Behind a quadcopter's body we need a carrier for two radio items: a T dipole lying level across the tail, and a satellite receiver in a holder 24 mm wide. Use x from the centre line, y rearward from the aircraft's midpoint and z above the ground, in mm. It stands on a plate with its top at z 7, which ends at y 104 and is slotted 16 wide from y 87 back. Two standoffs, 5 across, rise at (±12, 81.5), and the plate has 2.4 holes at (±13.5, 91). The dipole's tee, 5.4 thick and 39 long, has its axis at y 98, z 15; its feed stem points forward and tapers to 4. The receiver's holder is screwed from both sides at y 109.5 and 118, z 17.5. Both items weigh only grams, but the tail gets knocked. The dipole should come out without tools. Build rate: 1,000 a year.

Two rails, 4 mm thick and 24.5 apart, do most of the work. They stand on the plate either side of its slot, run back past its end to y 122.5 and take the receiver's holder between them, with 2.4 mm holes for its screws. Set 24 apart, they would leave that 24 mm holder no play, and two printed parts vary enough to jam. At 24.5 the holder goes in 0.25 clear a side; the screws then draw the rails in.

A knock at that overhang tries to lift and twist the bracket. At the front I therefore slip it over the standoffs with two 9 mm sleeves, and just behind them two bosses with 1.9 mm pilot holes take self-tapping screws from below. A 2 mm floor ties the rails together.

The dipole drops into open notches in the rails. Four jaws, 1.8 mm thick, grip it 5.1 apart, with barbs that close to 4.8 just above its middle. They stand 1.25 mm clear of the rails, so they can spring. A fork with a 4.6 mm slot holds the feed stem and stops the tee sliding sideways.

PA12 suits the sprung jaws. Powder printing makes rails, jaws and fork together, with no supports to break out.

The part in FreeCAD (millimetres):

```python
"""Tail bracket."""

import FreeCAD as App
import Part
from FreeCAD import Vector

PLATE_T = 3
Z_BOTTOM = 4  # underside of the plate, above the ground
Z_ARM = Z_BOTTOM + PLATE_T
TAIL_POST = (12, 81.5)
POST_D = 5
TAPPING_CLEAR = 2.4
TAPPING_PILOT = 1.9
PRINT_PLAY = 0.25  # a side, between a printed piece and what it fits round
BRACKET_SCREW = (13.5, 91)
TEE_D = 5.4
TEE_GRIP = 0.3
LEVEL_DIPOLE = (98, 15)
FLOOR_Y, FLOOR_T = (90.5, 108), 2  # between the rails
JAW_X, JAW_T, JAW_GAP, JAW_BARB, JAW_TOP = (7, 11), 1.8, 4.8, (1.3, 2), 4  # four sprung jaws hold the level dipole in the rails' notches; heights from its axis
STEM_FORK, STEM_SLOT = (9, 3, 11), 4.6  # round its feed stem, so that it can't slide sideways
RAIL_X, SLEEVE_D, SLEEVE_H, BOSS_D = (12 + PRINT_PLAY, 16 + PRINT_PLAY), 9, 7, 5  # the receiver's holder, 24 wide, goes between the rails
RAIL_EDGE = [(83, Z_ARM), (113, Z_ARM), (116, 9.5), (122.5, 18), (121.5, 22), (105, 22), (102.5, 19.3), (88, 19.3), (83, Z_ARM + SLEEVE_H)]
GPS_SCREWS = [(109.5, 17.5), (118, 17.5)]
SIDES = (1, -1)
X, Y, Z = Vector(1, 0, 0), Vector(0, 1, 0), Vector(0, 0, 1)


def both_sides(half):
    """The points of one side, then their mirror images in x on the way back."""
    return [*half, *[(-p[0], *p[1:]) for p in reversed(half)]]


def pairs(*points):
    return [(side * p[0], *p[1:]) for p in points for side in SIDES]


def prism(points, along):
    return Part.Face(Part.makePolygon([*points, points[0]])).extrude(along)


def notch(centre, across, width, along):
    """A round-bottomed notch, open upwards."""
    r = width / 2
    left, right, up = centre - across * r, centre + across * r, Z * width
    bottom = Part.Arc(left, centre - Z * r, right).toShape()
    sides = Part.makePolygon([right, right + up, left + up, left])
    return Part.Face(Part.Wire([bottom, *sides.Edges])).extrude(along)


(y, z), grip, fork_top = LEVEL_DIPOLE, (TEE_D - TEE_GRIP) / 2, Z_ARM + STEM_FORK[2]
jaw = [(grip, Z_ARM - z), (grip + JAW_T, Z_ARM - z), (grip + JAW_T, JAW_TOP), (grip + 0.4, JAW_TOP), (JAW_GAP / 2, JAW_BARB[1]), (JAW_GAP / 2, JAW_BARB[0]), (grip, JAW_BARB[0] - 0.4)]

rail_t = RAIL_X[1] - RAIL_X[0]
rail = prism([Vector(RAIL_X[0], u, v) for u, v in RAIL_EDGE], X * rail_t)
rail = rail.cut(notch(Vector(RAIL_X[0], y, z), Y, TEE_D, X * rail_t))
for u, v in GPS_SCREWS:
    rail = rail.cut(Part.makeCylinder(TAPPING_CLEAR / 2, rail_t, Vector(RAIL_X[0], u, v), X))

post = Vector(*TAIL_POST, Z_ARM)
half = rail.fuse(Part.makeCylinder(SLEEVE_D / 2, SLEEVE_H, post))
half = half.cut(Part.makeCylinder(POST_D / 2 + PRINT_PLAY, 20, post))
half = half.fuse(Part.makeCylinder(BOSS_D / 2, 8, Vector(*BRACKET_SCREW, Z_ARM)))
jaws = [prism([Vector(JAW_X[0], y + side * u, z + v) for u, v in jaw], X * (JAW_X[1] - JAW_X[0])) for side in SIDES]

pieces = [*half.Solids, *jaws]
pieces += [piece.mirror(Vector(0, 0, 0), X) for piece in pieces]
floor = Part.makeBox(2 * RAIL_X[0], FLOOR_Y[1] - FLOOR_Y[0], FLOOR_T, Vector(-RAIL_X[0], FLOOR_Y[0], Z_ARM))
fork = Part.makeBox(*STEM_FORK, Vector(-STEM_FORK[0] / 2, FLOOR_Y[0], Z_ARM))
bracket = floor.multiFuse([fork, *pieces]).removeSplitter()

bracket = bracket.cut(notch(Vector(0, FLOOR_Y[0], z), X, STEM_SLOT, Y * STEM_FORK[1]))
lead_in = both_sides([(STEM_SLOT / 2, fork_top - 1), (STEM_SLOT / 2 + 0.7, fork_top)])
bracket = bracket.cut(prism([Vector(u, FLOOR_Y[0], v) for u, v in lead_in], Y * STEM_FORK[1]))
for p in pairs((*BRACKET_SCREW, Z_ARM)):
    bracket = bracket.cut(Part.makeCylinder(TAPPING_PILOT / 2, 7.5, Vector(*p)))

result = bracket.removeSplitter()
Part.show(result)
```
